- Input wheel of a planetary stage, carried by a servo motor's shaft alone.
- Datum: the motor's flange face, measured along the shaft.
- Shaft: 14 mm, 30 mm long, with a key 5 x 5 x 16 mm centred at 15 mm and standing 2 mm proud. The motor's pilot fills the first 2.5 mm.
- Three planets of 18 teeth, module 0.8, 20°, on a radius of 21.6 mm; their teeth lie from 7.2 to 16.8 mm. The fixed ring has 72 teeth.
- The planet carrier's face is at 17 mm, with a recess 26 mm across down to 25.5 mm, and 16 mm across from there to 31.5 mm. It turns at a third of the motor's speed.
- Torque: 3.6 N m lasting, 12 N m peak, reversing; up to 3750 rpm in grease.
- Must not creep along the shaft.
- 600 a year.

The ring's 72 teeth less two planets of 18 make this a wheel of 36, 28.8 mm on the pitch circle. It is hobbed in 16MnCr5, and its teeth are case-hardened, since each meets three planets a turn relative to the carrier.

There is no room for a hub between motor and teeth, so I turn it the other way, into the carrier's recess. It is 24 mm across and 8 mm long, and clears the recess by 1 mm all round. It holds an M4 set screw, a quarter turn from the key, which stops creep. The screw is tightened before the motor goes on, with thread locker, as the reversing torque could work it loose where no key reaches it.

The key takes the torque: 12 / 0.007 = 1714 N on about 11 x 2 mm, or 78 MPa. From the keyway's corners 3.9 mm remain to the tooth roots, and 2.5 mm to the outside of the hub. The toothed part is 10 mm wide, from 6 to 16 mm. The bore is ground, so that the teeth run true to the shaft.

The part in build123d (millimetres):

```python
"""Sun gear. z = 0 is the teeth's face away from the motor, 16 mm from the motor's flange face; z points at the motor."""

import math
from collections import namedtuple
from build123d import *

Y = Vector(0, 1, 0)
Z = Vector(0, 0, 1)
Holes = namedtuple("Holes", "kind d depth way at")
PITCH = {3: 0.5, 4: 0.7, 5: 0.8, 6: 1, 8: 1, 24: 1}  # M8 and M24 are fine threads
POINT, LEAD_IN, RUN_OUT = 140, 0.5, 1.75  # drill point; chamfer of seats and spigots; pitches of drilled hole under a tap
MOTOR_SHAFT = (14, 30)
MOTOR_KEY = (5, 5, 16)
MOTOR_KEY_SUNK = 3
MODULE = 0.8
GEAR_ANGLE = 20
BACKLASH = 0.03
SUN_TEETH = 36
SUN_W = 10
SUN_HUB_D = 24
SUN_HUB_L = 8
SUN_SCREW_HOLE = Holes("tap through", 4, (SUN_HUB_D - MOTOR_SHAFT[0]) / 2, -Y, [(0, SUN_HUB_D / 2, -SUN_HUB_L / 2)])


def point_length(d):
    return d / 2 / math.tan(math.radians(POINT / 2))


def drilled(h):
    """Diameter and depth of the hole that is drilled for h."""
    if h.kind == "tap":
        return h.d - PITCH[h.d], h.depth + RUN_OUT * PITCH[h.d]
    return h.d, h.depth


def half_section(profile):
    with BuildSketch(Plane.XZ) as sketch:
        Polygon(*profile, align=None)
    return sketch.sketch


def turned(profile):
    """A solid of revolution about z, from (radius, z) corners."""
    with BuildPart() as part:
        revolve(half_section(profile), Axis.Z)
    return part.part


def cut(*sets):
    """Cuts sets of holes into the part that is being built."""
    for h in sets:
        r, (core, deep) = h.d / 2, drilled(h)
        side = {"sink": [(r, 0), (r - h.depth, h.depth)], "bore": [(r + LEAD_IN, 0), (r, LEAD_IN), (r, h.depth)]}.get(h.kind, [(r, 0), (r, h.depth)])
        if h.kind == "tap":
            side += [(core / 2, h.depth), (core / 2, deep)]
        pointed = h.kind in ("tap", "blind", "ream") and core < 20
        tool = turned([(0, 0), *side, (0, deep + pointed * point_length(core))])
        with Locations(*[Plane(p, z_dir=h.way).location for p in h.at]):
            add(tool, mode=Mode.SUBTRACT)


def along_z(sketch, z0, z1, mode=Mode.ADD):
    extrude(Plane.XY.offset(z0) * sketch, z1 - z0, dir=Z, mode=mode)


def rounded(w, h, r, at=(0, 0)):
    with BuildSketch() as sketch:
        with Locations(at):
            RectangleRounded(w, h, r) if r else Rectangle(w, h)
    return sketch.sketch


def spigot_profile(d, h):
    return [(0, 0), (d / 2, 0), (d / 2, h - LEAD_IN), (d / 2 - LEAD_IN, h), (0, h)]


def spigot(d, h, at, way):
    with Locations(Plane(at, z_dir=way).location):
        add(turned(spigot_profile(d, h)))


def polar(r, a):
    return r * math.cos(a), r * math.sin(a)


def involute(base, r):
    return math.tan(a := math.acos(min(base / r, 1))) - a


def toothed(teeth, base, tips, roots, half):
    """A toothed outline with a gap on +x. Its flanks are involutes, and radial inside the base circle, where half a gap takes the angle half."""
    foot, step = max(base, roots), 2 * math.pi / teeth
    flank = [(r, half + involute(base, r)) for r in (tips, (tips + 2 * foot) / 3, foot)]
    with BuildSketch() as sketch:
        with BuildLine():
            for a in (k * step for k in range(teeth)):
                down, up = [polar(r, a - h) for r, h in flank], [polar(r, a + h) for r, h in reversed(flank)]
                floor = [polar(roots, a + s * flank[-1][1]) for s in (-1, 0, 1)]
                ThreePointArc(*down)
                ThreePointArc(*floor)
                ThreePointArc(*up)
                ThreePointArc(up[-1], polar(tips, a + step / 2), polar(tips, a + step - flank[0][1]))
                if base > roots:
                    Line(down[-1], floor[0])
                    Line(floor[-1], up[0])
        make_face()
    return sketch.sketch


def keyway(bore, key, sunk):
    """Width and reach of a hub's keyway."""
    return key[0], bore / 2 + key[1] - sunk + 0.2


def key_slot(bore, key, sunk):
    width, reach = keyway(bore, key, sunk)
    return rounded(reach, width, 0, (reach / 2, 0))


def gear_teeth(teeth, thinned=BACKLASH, roots=None, addendum=1):
    pitch = MODULE * teeth / 2
    base = pitch * math.cos(math.radians(GEAR_ANGLE))
    return toothed(teeth, base, pitch + addendum * MODULE, roots or pitch - 1.25 * MODULE, (math.pi * MODULE / 2 + thinned) / 2 / pitch - involute(base, pitch))


with BuildPart() as part:
    along_z(gear_teeth(SUN_TEETH), 0, SUN_W)
    spigot(SUN_HUB_D, SUN_HUB_L, (0, 0, 0), -Z)
    cut(Holes("bore", MOTOR_SHAFT[0], SUN_W + SUN_HUB_L, -Z, [(0, 0, SUN_W)]), SUN_SCREW_HOLE._replace(depth=SUN_HUB_D / 2))
    along_z(key_slot(MOTOR_SHAFT[0], MOTOR_KEY, MOTOR_KEY_SUNK), -SUN_HUB_L, SUN_W, Mode.SUBTRACT)

result = part.part
```
